- Job: closes the inside of the scanner slot at each end of a warehouse vehicle and carries what sits in and above it.
- Datum: middle of the end wall's outer face, at the slot's lower edge.
- Shell: 2 mm steel, 626 mm wide inside, with inner corner radii of 48 mm. The slot is 75 mm high and runs 82 mm back along both sides.
- Scanner: 62 mm high, axis 39 mm in, on two M4 threads 52 mm apart across the vehicle. Its 11 mm cable gland points down on the axis.
- Above the slot: a 3 kg electrical tray on four posts with 7.1 mm shanks, at 84 mm either side, 41 and 67 mm in.
- One end also takes an antenna with an M12 stud, 240 mm to one side and 50 mm in, hanging from above.
- Dry hall, dust, odd spills.
- 400 a year.

The liner has to be floor, back and ceiling of the slot at once, and it must leave the scanner's view open to the end and both sides. One channel of 2 mm DC01 does that with two folds. It is laser-cut and folded, then welded into the shell, whose steel and thickness it shares.

Inside it is 75 mm high and reaches 82 mm in from the wall's outer face, so its faces meet the edges of the shell's slot. Its ends follow the 48 mm corner radius and lie against the walls. The scanner stands 62 mm high, which leaves 13 mm above it.

The floor has two 4.5 mm holes for screws from below and a 12 mm hole for the gland. The ceiling has four 7.1 mm holes for the tray's posts and one of 12.5 mm for the antenna. Both liners get the antenna hole, so there is one part to stock, and a blind grommet closes the unused one.

CAD program (CadQuery, mm):

```python
"""Slot liner. The origin is on the ground under the vehicle's middle, with y towards this end wall and z up; the brief's datum lies at (0, 405, 88)."""

import cadquery as cq

CLEAR = {3: 3.4, 4: 4.5, 5: 5.5, 6: 6.6, 8: 9}
STANDOFF_D = {3: 4.2, 5: 7.1}
WIDTH, LENGTH, CORNER, SHEET = 630, 810, 50, 2
FOLD = 2  # inside radius of the 2 mm sheet
IN_X, IN_Y = WIDTH / 2 - SHEET, LENGTH / 2 - SHEET
SLOT_Z0, SLOT_Z1, SLOT_Y = 88, 163, 323
SCANNER_Y = 366
SCANNER_SCREWS = [(-26, 0), (26, 0)]
GLAND_D = 11
TRAY_POSTS = [(x, y) for x in (-84, 84) for y in (338, 364)]
ANTENNA_AT = (240, 355)
BLIND_HOLE = 12.5  # takes the antenna or a blind grommet


def level(z):
    return cq.Workplane("XY", origin=(0, 0, z))


slot = (
    cq.Workplane("XY", origin=(0, SLOT_Y, SLOT_Z0))
    .box(WIDTH, LENGTH / 2 - SLOT_Y, SLOT_Z1 - SLOT_Z0, centered=(True, False, False))
    .edges("|X and <Y")
    .fillet(FOLD)
)

result = (
    cq.Workplane("XY", origin=(0, SLOT_Y - SHEET, SLOT_Z0 - SHEET))
    .box(2 * IN_X, IN_Y - SLOT_Y + SHEET, SLOT_Z1 - SLOT_Z0 + 2 * SHEET, centered=(True, False, False))
    .edges("|X and <Y")
    .fillet(FOLD + SHEET)
    .edges("|Z and >Y")
    .fillet(CORNER - SHEET)
    .cut(slot)
    .copyWorkplane(level(SLOT_Z0))
    .pushPoints([(x, SCANNER_Y + y) for x, y in SCANNER_SCREWS])
    .hole(CLEAR[4], SHEET)
    .pushPoints([(0, SCANNER_Y)])
    .hole(GLAND_D + 1, SHEET)
    .copyWorkplane(level(SLOT_Z1 + SHEET))
    .pushPoints(TRAY_POSTS)
    .hole(STANDOFF_D[5], SHEET)
    .pushPoints([ANTENNA_AT])
    .hole(BLIND_HOLE, SHEET)
)
```
